A pilot valve has to be bolted to the side of a pneumatic actuator whose wall is too thin for its threads, and this part joins the two. All positions are across and up from the midpoint between the valve's ports. The valve needs a flat face with G1/8 ports at ±12 across, and M5 holes 8 mm deep at (-12, 16), (0, 16), (0, -16) and (12, -16). The body offers a flat side that ends 20.8 mm up, M5 threads at (±28, 9), and 3.5 mm air holes at (-12, 7.7) for the left port and (16, 2.8) for the right. The joint sees 8 bar, washdown and -20 to 80 °C. Only the left port is fed with air; the right one vents the spring chambers. The yearly need is 10,000.

The air holes don't line up with the ports, so each pair needs a sealed chamber between them. A round recess 13 mm across and 3 mm deep, centred 3.3 mm above the port, takes in both, and a standard 14 x 1.5 mm O-ring fits round it. At 8 bar the 17 mm seal area pushes the plate off with only 0.8 x 227 = 180 N, so the two M5 screws are enough.

The plate is die cast in A380, 70 x 41.5 x 14 mm, and painted. Its height stays just inside the body's flat. The thickness gives the M5 and G1/8 threads their depth without breaking through. Between the holes it is cored from behind to a 3.5 mm front skin, which saves metal and avoids thick, porous sections. The rear face is milled for the seals. The screw heads sink 6 mm, so that the valve lies flat over them.

The model, in CadQuery:

```python
"""Air plate."""

from math import radians, tan
import cadquery as cq

NAMUR_THREAD = (5, 0.8, 4.2, 8, 9.5)
PORT_THREAD = (9.73, 0.907, 8.8, 7.5, 9)  # G1/8, ISO 228
DRILL_POINT, THREAD_CHAMFER = 140, 0.2
FACE_CORD = 1.5
FACE_GROOVE_H = 1.15
STOCK, CORE_DRAFT, CAST_R = 0.5, 2, 0.8  # on the die castings
PLATE_L, PLATE_H, PLATE_T, PLATE_R, PLATE_EDGE_R, PLATE_DRAFT = 70, 41.5, 14, 7, 1, 2
PORT_PITCH = 24
PORT_BORE_D = 5.6
NAMUR_PITCH = 32
PLATE_SCREW_PITCH = 56
PLATE_SCREW_UP = 9
PLATE_SINK_D, PLATE_SINK_H, PLATE_SINK_CHAMFER, PLATE_HOLE_D = 10, 6, 0.3, 5.5
PLATE_DISC_D, PLATE_DISC_H = 5.8, 0.3  # three sunk discs in the rows of the M5 holes
PLATE_SEAL_D, PLATE_SEAL_UP, PLATE_ROOM_D, PLATE_ROOM_H = 14, 3.3, 13, 3
PLATE_WALL = 3.5
PLATE_CORES = [(-28, -7.5, 9, 20), (28, -7.5, 9, 20), (-12.5, -12.5, 15, 10.5), (12.5, -9.3, 15, 4.6), (0, 0, 3.8, 24), (-6, 16, 3.6, 5), (6, -16, 3.6, 5),
               (-21.5, 16, 9, 3.6), (15.5, 16, 21, 3.6), (19.5, -16, 5, 4.6)]  # x, y, width, height
PLATE_PIN_D, PLATE_PIN_X, PLATE_PIN_UP = 2.6, 3, 7  # small cores above each port
SIDES = (-1, 1)


def slope(angle):
    return tan(radians(angle))


def turned(points):
    """An outline of (radius, z) points, revolved about Z."""
    return cq.Workplane("XZ").polyline(points).close().revolve(360, (0, 0), (0, 1))


def placed(tool, points, z=0):
    """A copy of the tool at each point, at height z."""
    return (
        cq.Workplane("XY", origin=(0, 0, z))
        .pushPoints(points)
        .eachpoint(lambda loc: tool.val().moved(loc), True)
    )


def rounded_rect(w, h, r):
    return cq.Sketch().rect(w, h).vertices().fillet(r)


def point_length(d):
    return d / 2 / slope(DRILL_POINT / 2)


def tapped_hole(d, pitch, drill, thread_depth, drill_depth):
    return turned([(0, 0), (d / 2 + THREAD_CHAMFER, 0), (d / 2, -THREAD_CHAMFER), (d / 2, -thread_depth), (drill / 2, -thread_depth),
                   (drill / 2, -drill_depth), (0, -drill_depth - point_length(drill))])


def countersink(d, depth):
    """At 45 deg, d across at its mouth."""
    return turned([(0, 0), (d / 2, 0), (d / 2 - depth, -depth), (0, -depth)])


def core_pin(d, floor, mouth, fillet_r=CAST_R):
    """The room that a die's pin leaves: d across at z = floor, wider toward z = mouth."""
    pin = turned([(0, floor), (d / 2, floor), (d / 2 + abs(mouth - floor) * slope(CORE_DRAFT), mouth), (0, mouth)])
    if fillet_r:
        pin = pin.edges("%CIRCLE").edges(cq.selectors.RadiusNthSelector(0)).fillet(fillet_r)
    return pin


def core_pocket(w, h, r, floor, mouth):
    """The same for a pocket with round corners, w by h at its mouth."""
    return (
        cq.Workplane("XY", origin=(0, 0, mouth))
        .placeSketch(rounded_rect(w, h, r))
        .extrude(floor - mouth, taper=CORE_DRAFT)
        .faces(">Z").edges().fillet(CAST_R)
    )


PLATE_SCREWS = [(side * PLATE_SCREW_PITCH / 2, PLATE_SCREW_UP) for side in SIDES]
PORTS = [(side * PORT_PITCH / 2, 0) for side in SIDES]
PLATE_SEALS = [(x, PLATE_SEAL_UP) for x, _ in PORTS]
NAMUR_HOLES = [(a * PORT_PITCH / 2, b * NAMUR_PITCH / 2) for a, b in ((-1, 1), (0, 1), (0, -1), (1, -1))]
PLATE_DISCS = [(a * PORT_PITCH / 2, b * NAMUR_PITCH / 2) for a, b in ((1, 1), (-1, -1), (2, -1))]


def plate_casting():
    """z outward from the body, the origin between the ports."""
    sink_z = PLATE_T - PLATE_SINK_H
    plate = (
        cq.Workplane("XY", origin=(0, 0, -STOCK))
        .placeSketch(rounded_rect(PLATE_L, PLATE_H, PLATE_R))
        .extrude(PLATE_T + STOCK, taper=PLATE_DRAFT)
        .faces(">Z").edges().fillet(PLATE_EDGE_R)
    )
    # Cored from behind
    for x, y, w, h in PLATE_CORES:
        pocket = core_pocket(w, h, min(w, h) / 2.5, PLATE_T - PLATE_WALL, -STOCK)
        plate = plate.cut(pocket.translate((x, y, 0)))
    pins = [(x + side * PLATE_PIN_X, PLATE_PIN_UP) for x, _ in PORTS for side in SIDES]
    plate = (
        plate
        .cut(placed(core_pin(PLATE_ROOM_D, PLATE_ROOM_H, -STOCK, 0.3), PLATE_SEALS))
        .cut(placed(core_pin(PLATE_PIN_D, PLATE_T - PLATE_WALL, 0), pins))
    )
    # Screw seats, and leads for the holes that are drilled
    plate = (
        plate
        .cut(placed(core_pin(PLATE_SINK_D - 2 * PLATE_SINK_H * slope(CORE_DRAFT), sink_z, PLATE_T, 0.3), PLATE_SCREWS))
        .cut(placed(core_pin(PLATE_HOLE_D - 2.5 * STOCK, -STOCK, sink_z, 0), PLATE_SCREWS))
        .cut(placed(countersink(PLATE_SINK_D + 2 * PLATE_SINK_CHAMFER, 2 * PLATE_SINK_CHAMFER), PLATE_SCREWS, PLATE_T))
        .cut(placed(countersink(PLATE_DISC_D, PLATE_DISC_H), PLATE_DISCS, PLATE_T))
    )
    for holes, (_, _, drill, _, depth) in ((PORTS, PORT_THREAD), (NAMUR_HOLES, NAMUR_THREAD)):
        plate = plate.cut(placed(core_pin(drill - 2.5 * STOCK, PLATE_T - depth + STOCK, PLATE_T), holes))
    return plate


result = (
    plate_casting()
    .cut(cq.Workplane("XY").rect(2 * PLATE_L, 2 * PLATE_H).extrude(-2 * STOCK))
    .cut(cq.Workplane("XY").pushPoints(PLATE_SEALS).circle(PLATE_SEAL_D / 2 + FACE_CORD).extrude(FACE_GROOVE_H))
    .cut(placed(tapped_hole(*PORT_THREAD), PORTS, PLATE_T))
    .cut(placed(tapped_hole(*NAMUR_THREAD), NAMUR_HOLES, PLATE_T))
    .copyWorkplane(cq.Workplane("XY", origin=(0, 0, PLATE_T)))
    .pushPoints(PORTS).hole(PORT_BORE_D)
    .pushPoints(PLATE_SCREWS).hole(PLATE_HOLE_D)
)
```
